A child picks the robot's middle speed with this key in the domed crown on its top; 150,000 are needed a year. Measured from the crown's centre (x across, y rearward) and its underside (z = 0), the guide hole's walls lie about 0.2 mm outside a hexagon with corners at (±5.4, -15.7), (±10.5, -6.8) and (±5.4, 2) and lean in by 0.6° upward, the crown is a sphere of 140 mm radius peaking at z 4.9, and a 3 mm switch plunger ends at (0, -6.8, -1.3) and takes 1.6 N over 0.3 mm. The key must be found by touch, show its speed without paint, stay in when the robot is turned over and never hold the switch down, while other keys stand 1.5 mm behind its rear edge and 1.7 mm (at the front) to 2 mm (at the rear) off its rear flanks and need half of each gap.

A hollow cap in ABS, injection moulded, with 1 mm walls and a 1.5 mm top. The top follows the crown's curve 0.7 mm above it, so a pressed key still stands 0.4 mm proud. The sides have the same 0.6° draft as the hole, which keeps the gap even.

A flange 1 mm thick at the foot holds the key in. It reaches out 1.2 mm at the front, but only 0.5 mm along the rear edge, both rear flanks and the last 1.4 mm before the side corners. The other keys' flanges come to within 1 mm of this key's sides, so 0.5 mm stays between the flanges, more than the play of two keys toward each other, about 0.2 mm each. A flange that only kept 1 mm from the other keys' sides would reach 1.02 mm at the rear ends of the flanks; it would overlap the side keys' flanges by 0.02 mm there and by about 0.06 mm at their front corners, and rub. One of 0.7 mm would leave 0.3 mm, less than that play. The narrow part still reaches about 0.3 mm under the crown, past the edge of the hole. Its upper face lies 0.3 mm under the crown, so a stack of tolerances doesn't press the switch. A stem about 2 mm thick ends level with the flange, on the plunger.

Two sunk bars, 8.2 and 7.4 mm long, mark the second speed. They are 0.4 mm deep and leave 1.1 mm of top.

CAD program (build123d, mm):

```python
"""Medium key. Here the crown's underside lies at z = 47.8 (TRAY_Z), not at 0; x and y start from the crown's centre."""

from math import sqrt
from build123d import *

DRAFT = 0.6
TRAY_Z = 47.8
DOME_D = 49
DOME_Z = 52.7
DOME_R = 140
KEY_PROUD = 0.7
KEY_WALL = 1
KEY_FLANGE = 1.2
SLIM_FLANGE = 0.5  # beside the other keys, whose flanges come to within 1 mm of this key
SLIM_FROM = -8  # the flange is slim behind this y, which lies in front of the side keys' corners
MARK_DEPTH = 0.4
KEY_PLAY = 0.3  # between flange and dome, so that no stack of tolerances holds a switch down
KEY_FOOT = TRAY_Z - KEY_PLAY - 1
SIDE_KEY = [(12.1, -6.2), (19.8, -5.3), (22.1, 3.8), (17.1, 12.8), (10.7, 12.9), (7.1, 3.1)]
KEYS = {"slow": [(-x, y) for x, y in SIDE_KEY[::-1]],
        "medium": [(5.4, -15.7), (10.5, -6.8), (5.4, 2), (-5.4, 2), (-10.5, -6.8), (-5.4, -15.7)],
        "fast": SIDE_KEY,
        "power": [(5.6, 3.5), (9.1, 13.1), (0, 18.8), (-9.1, 13.1), (-5.6, 3.5)]}
KEY_AT = {"slow": (-15, 3.5), "medium": (0, -6.8), "fast": (15, 3.5), "power": (0, 10)}
KEY_BARS = {"slow": [7], "medium": [8.2, 7.4], "fast": [9, 8.2, 7.4], "power": []}
BAR_PITCH, BAR_W = 4, 1.8


def slab(x0, x1, y0, y1, r=0):
    with BuildSketch() as s:
        with Locations(((x0 + x1) / 2, (y0 + y1) / 2)):
            RectangleRounded(abs(x1 - x0), abs(y1 - y0), r) if r else Rectangle(abs(x1 - x0), abs(y1 - y0))
    return s.sketch


def slabs(w, h, spots=((0, 0),), r=0):
    with BuildSketch() as s:
        with Locations(*spots):
            RectangleRounded(w, h, r) if r else Rectangle(w, h)
    return s.sketch


def rounds(d, spots=((0, 0),)):
    with BuildSketch() as s:
        with Locations(*spots):
            Circle(d / 2)
    return s.sketch


def outline(points, r=0, grow=0):
    """A polygon, counter-clockwise, grown all round, with rounded corners."""
    with BuildSketch() as s:
        Polygon(*points, align=None)
        if grow:
            offset(amount=grow, kind=Kind.INTERSECTION)
        if r:
            fillet(s.vertices(), r)
    return s.sketch


def rooted(prism, floor, radius):
    """The prism with a fillet all round the foot on which it stands."""
    with BuildPart(floor, mode=Mode.PRIVATE) as p:
        Box(400, 400, 1, align=(Align.CENTER, Align.CENTER, Align.MAX))
        add(prism.moved(floor.location.inverse()))
        fillet(p.faces().filter_by(floor).sort_by(Axis(floor.origin, floor.z_dir))[1].inner_wires().edges(), radius)
        split(bisect_by=floor)
    return p.part.solid()


def pad(sketch, start, end, draft=DRAFT, on=Plane.XY, mode=Mode.ADD, root_r=0, end_r=0):
    """Extrudes the sketch from one level of a plane to another, narrowing by the draft; its root and its end may be rounded."""
    root = Plane(origin=on.offset(start).origin, z_dir=on.z_dir * (end - start))
    prisms = [Solid.extrude(face, on.z_dir * (end - start)) for face in (on.offset(start).location * sketch).faces()]
    if draft:
        prisms = [p.draft([f for f in p.faces() if abs(f.normal_at().dot(on.z_dir)) < 0.5], root, draft) for p in prisms]
    if end_r:
        prisms = [p.fillet(end_r, p.faces().sort_by(Axis(root.origin, root.z_dir))[-1].edges()) for p in prisms]
    if root_r:
        prisms = [rooted(p, root, root_r) for p in prisms]
    return add(prisms, mode=mode)


def pocket(sketch, start, end, draft=DRAFT, on=Plane.XY, root_r=0, end_r=0):
    return pad(sketch, start, end, draft, on, Mode.SUBTRACT, root_r, end_r)


def crown(top, edge_d=DOME_D + 4):
    """What lies under the dome's sphere when its top is at that height."""
    sag = lambda r: top - DOME_R + sqrt(DOME_R ** 2 - r * r)
    with BuildPart() as p:
        with BuildSketch(Plane.XZ):
            with BuildLine():
                ThreePointArc((0, top), (edge_d / 4, sag(edge_d / 4)), (edge_d / 2, sag(edge_d / 2)))
                Polyline((edge_d / 2, sag(edge_d / 2)), (edge_d / 2, TRAY_Z - 5), (0, TRAY_Z - 5), (0, top))
            make_face()
        revolve(axis=Axis.Z)
    return p.part


def key_marks(name):
    """Sunk bars for the speed, or the power sign."""
    x, y = KEY_AT[name]
    with BuildPart() as p:
        with BuildSketch() as marks:
            for k, length in enumerate(KEY_BARS[name]):
                add(slabs(length, BAR_W, [(x, y + (k - (len(KEY_BARS[name]) - 1) / 2) * BAR_PITCH)], 0.3))
            if name == "power":
                add(rounds(8.6, [(x, y)]))
                add(rounds(6, [(x, y)]), mode=Mode.SUBTRACT)
                add(slab(x - 1.8, x + 1.8, y, y + 5), mode=Mode.SUBTRACT)
                add(slab(x - 0.65, x + 0.65, y + 1.2, y + 4.8, 0.5))
        pad(marks.sketch, TRAY_Z, DOME_Z + 2, 0)
        add(crown(DOME_Z + KEY_PROUD - MARK_DEPTH), mode=Mode.SUBTRACT)
    return p.part


def key_hollow(name):
    with BuildPart() as p:
        pad(outline(KEYS[name], 0.6, -KEY_WALL), KEY_FOOT, DOME_Z + 1)
        add(crown(DOME_Z + KEY_PROUD - 1.5), mode=Mode.INTERSECT)
        pocket(rounds(2.2, [KEY_AT[name]]), DOME_Z + 1, KEY_FOOT - 1)
    return p.part


name = "medium"

with BuildPart() as p:
    pad(outline(KEYS[name], 0.5), TRAY_Z - KEY_PLAY, DOME_Z + 2)
    add(crown(DOME_Z + KEY_PROUD), mode=Mode.INTERSECT)
    with BuildSketch(mode=Mode.PRIVATE) as flange:
        add(outline(KEYS[name], 1, KEY_FLANGE))
        add(slab(-15, 15, SLIM_FROM, 5), mode=Mode.SUBTRACT)
        add(outline(KEYS[name], 1, SLIM_FLANGE))
    pad(flange.sketch, KEY_FOOT, TRAY_Z - KEY_PLAY, 0)
    add(key_hollow(name), mode=Mode.SUBTRACT)
    add(key_marks(name), mode=Mode.SUBTRACT)

result = p.part
```
